This is the door's half of a concealed lift-off hinge: it sits on a fixed upright pin and carries a 20 kg sheet-steel door, two to a door and 600 a year. Take the pin's axis as datum. The pin is 6 mm in diameter, with a 10 mm collar on which the part rests and turns. The door's skin has its inner face 37.5 mm in front, its side flange 12.5 mm outside, and the bend between them has a 1.5 mm inside radius. A rail's foot, 2 mm thick, lies on the skin and ends 9.7 mm inward of the axis. The cabinet's post begins 26 mm behind the axis, and the door opens by 97 degrees. One lug may have to bear the whole weight.

The eye must sit 37.5 mm behind the skin, so the lug is a plate that fills the corner between skin and flange. It is welded to both: about 44 mm along the flange and 19.5 mm along the skin. A 2.5 mm chamfer clears the bend.

It is laser cut from 8 mm S235, and the eye is drilled to 6.4 mm so that the door lifts off and turns freely. Round the eye at least 5.8 mm of steel remains. On the collar the pressure is 196 / (π × (5² - 3.2²)) = 4.2 MPa.

Inward the plate stops at 9.5 mm, only 0.2 mm from the rail's foot, so it needs a jig for welding. Behind the axis it ends at 9 mm, which swings clear of the post.

CAD program (build123d, mm):

```python
"""Deep hinge lug."""

import math
from build123d import *

CUT = Mode.SUBTRACT
SKIN = 1.5
SHELL_FRONT = -270
BLUE_FACE = -325
DOOR_GAP = 2
FRONT_EDGE = SHELL_FRONT - DOOR_GAP
BLUE_DEPTH = FRONT_EDGE - BLUE_FACE
PIVOT = 14
HINGE_T = 8
HINGE_PIN = 6


def corner_points(corners):
    """Where each corner's rounding begins, its middle and its end. A corner is (x, y), (x, y, radius) or (x, y, -chamfer)."""
    result = []
    for k, corner in enumerate(corners):
        p, r = Vector(*corner[:2]), corner[2] if len(corner) > 2 else 0
        if not r:
            result.append((p, None, p))
            continue
        a, b = ((Vector(*corners[(k + s) % len(corners)][:2]) - p).normalized() for s in (-1, 1))
        half = math.radians(a.get_angle(b)) / 2
        back = r / math.tan(half) if r > 0 else -r
        result.append((p + a * back, p + (a + b).normalized() * r * (1 / math.sin(half) - 1) if r > 0 else None, p + b * back))
    return result


def outline(corners):
    """The face inside the corners."""
    points, edges = corner_points(corners), []
    for (start, mid, end), following in zip(points, points[1:] + points[:1]):
        if (end - start).length > 1e-6:
            edges.append(Edge.make_three_point_arc(start, mid, end) if mid is not None else Edge.make_line(start, end))
        if (following[0] - end).length > 1e-6:
            edges.append(Edge.make_line(end, following[0]))
    return Face(Wire(edges))


def disc(d, at=(0, 0)):
    return Face(Wire(Edge.make_circle(d / 2, Plane((*at, 0)))))


def slab(sketches, z0, z1, plane=Plane.XY, mode=Mode.ADD):
    """Extrudes a sketch, or a list of them, from z0 to z1 over the plane."""
    many = sketches if isinstance(sketches, list) and not isinstance(sketches[0], tuple) else [sketches]
    faces = [plane.offset(z0) * (s if isinstance(s, Face) else outline(s)) for s in many]
    extrude(faces, amount=abs(z1 - z0), dir=plane.z_dir * math.copysign(1, z1 - z0), mode=mode)


def plain(sketches, z0, z1, cut=None):
    """A piece of one thickness."""
    with BuildPart() as p:
        slab(sketches, z0, z1)
        if cut:
            slab(cut, z0, z1, mode=CUT)
    return p.part


depth = BLUE_DEPTH
gusset = 0.5

wall, skin = PIVOT - SKIN, PIVOT + SKIN - depth

result = plain([(-9 - gusset, skin), (wall, skin, -2.5), (wall, 9), (-9, 9, 8), (-9 - gusset, skin + 5)], -HINGE_T / 2, HINGE_T / 2, disc(HINGE_PIN + 0.4))
```
